Inside a robot's wrist, a small shaft carries the last axis's drive from a mitre gear to a pinion. It turns at up to 4,400 rpm in grease. Positions along it run from the mitre gears' apex, in mm.

- Mitre gear: 7 to 20, bore 8, pitch radius 10.
- Ball bearings, 12 × 28 × 8: 24 to 32 and 80.5 to 88.5. Their inner rings are 17.1 across outside. A spring pushes the front one back with 60 N, and the shaft must pass that on to the rear one.
- Pinion: 93 to 105, bore 7.98, pitch radius 14.5.

Both gears take 2 × 2 × 10 keys. Peak torque is 1 N m, which gives about 30 N of thrust at the mitre gear. 400 a year.

To pass the spring's push from one bearing to the other, the shaft has a collar between them, from 32 to 80.5 mm. It is 15 mm across, so it bears on the inner rings alone. With 60 N of spring against 30 N of thrust, the shaft stays put.

Bright C45 bar of 15 mm gives the collar its finished size, and only the two ends are turned. The 12 mm journals are then ground 0.01 mm over size to grip the bearings. The mitre gear's seat is 8.02 mm for the same reason, and the pinion's is 8 mm.

Keyways 1.2 mm deep leave 6.8 mm of solid core. Torsion there is 16 MPa. The mitre gear pushes sideways with about 123 N, 12 mm from its shoulder, which bends the core with about 50 MPa. C45 needs no hardening for that.

The model, in FreeCAD:

```python
"""Transfer shaft."""

import FreeCAD as App
import Part
from FreeCAD import Vector

LEAD_IN = 0.5
PRESS = 0.02  # on the diameter of the mitre gear's seat, so that it grips
TIGHT = 0.01  # on the diameter of a bearing's journal (k5)
KEYWAY_RISE = {2: 1, 3: 1.4, 5: 2.3, 6: 2.8}  # DIN 6885: from the bore to the keyway's floor
B_6001 = (12, 28, 8, 17.1)
SHAFT_D = 8
SHAFT_HEAD_Y = 47
SHAFT_BEARING_Y = 60
KEY_L = 10
J6_PINION_TEETH = 29
J6_GEAR_TEETH = 51
J6_MODULE = 1
TRANSFER_Y = -J6_MODULE * (J6_PINION_TEETH + J6_GEAR_TEETH) / 2
MITRE_FRONT = SHAFT_HEAD_Y + TRANSFER_Y
MITRE_BACK = SHAFT_BEARING_Y + TRANSFER_Y
GEAR_ROOM_X = 90
J6_GEAR_X = 94
J6_GEAR_W = 10
SPRING_H = 1.5
TRANSFER_BEARING_XS = (24, GEAR_ROOM_X - SPRING_H - B_6001[2])


def spun(profile):
    """A solid of revolution about Z from (radius, z) corners."""
    points = [Vector(r, 0, z) for r, z in profile]
    face = Part.Face(Part.makePolygon(points + points[:1]))
    return face.revolve(Vector(0, 0, 0), Vector(0, 0, 1), 360)


def key_on(shaft, width, z0, z1):
    """A round-ended parallel key, standing on +X of its shaft."""
    r, top = width / 2, shaft / 2 + KEYWAY_RISE[width] - 0.2
    x = top - width
    a, b = Vector(x, -r, z0 + r), Vector(x, r, z0 + r)
    c, d = Vector(x, r, z1 - r), Vector(x, -r, z1 - r)
    outline = Part.Wire([
        Part.Arc(a, Vector(x, 0, z0), b).toShape(),
        Part.LineSegment(b, c).toShape(),
        Part.Arc(c, Vector(x, 0, z1), d).toShape(),
        Part.LineSegment(d, a).toShape(),
    ])
    return Part.Face(outline).extrude(Vector(width, 0, 0))


J6_PINION_X = J6_GEAR_X - 1
J6_PINION_W = J6_GEAR_W + 2
TRANSFER_END, TRANSFER_JOURNAL, TRANSFER_KEY_XS = J6_PINION_X + J6_PINION_W, B_6001[0] + TIGHT, (MITRE_FRONT + 1.5, J6_PINION_X + 1)
TRANSFER_COLLAR, MITRE_SEAT = (TRANSFER_BEARING_XS[0] + B_6001[2], TRANSFER_BEARING_XS[1]), SHAFT_D + PRESS
TRANSFER_SHAFT = [(0, MITRE_FRONT), (SHAFT_D / 2 - LEAD_IN, MITRE_FRONT), (MITRE_SEAT / 2, MITRE_FRONT + LEAD_IN), (MITRE_SEAT / 2, MITRE_BACK), (5.5, MITRE_BACK),
                  (TRANSFER_JOURNAL / 2, MITRE_BACK + LEAD_IN), (TRANSFER_JOURNAL / 2, TRANSFER_COLLAR[0]), (7.5, TRANSFER_COLLAR[0]), (7.5, TRANSFER_COLLAR[1]),
                  (TRANSFER_JOURNAL / 2, TRANSFER_COLLAR[1]), (TRANSFER_JOURNAL / 2, J6_PINION_X - LEAD_IN), (5.5, J6_PINION_X),
                  (SHAFT_D / 2, J6_PINION_X), (SHAFT_D / 2, TRANSFER_END - LEAD_IN), (SHAFT_D / 2 - LEAD_IN, TRANSFER_END), (0, TRANSFER_END)]

part = spun(TRANSFER_SHAFT)
for x in TRANSFER_KEY_XS:
    part = part.cut(key_on(SHAFT_D, 2, x, x + KEY_L))

result = part
Part.show(result)
```
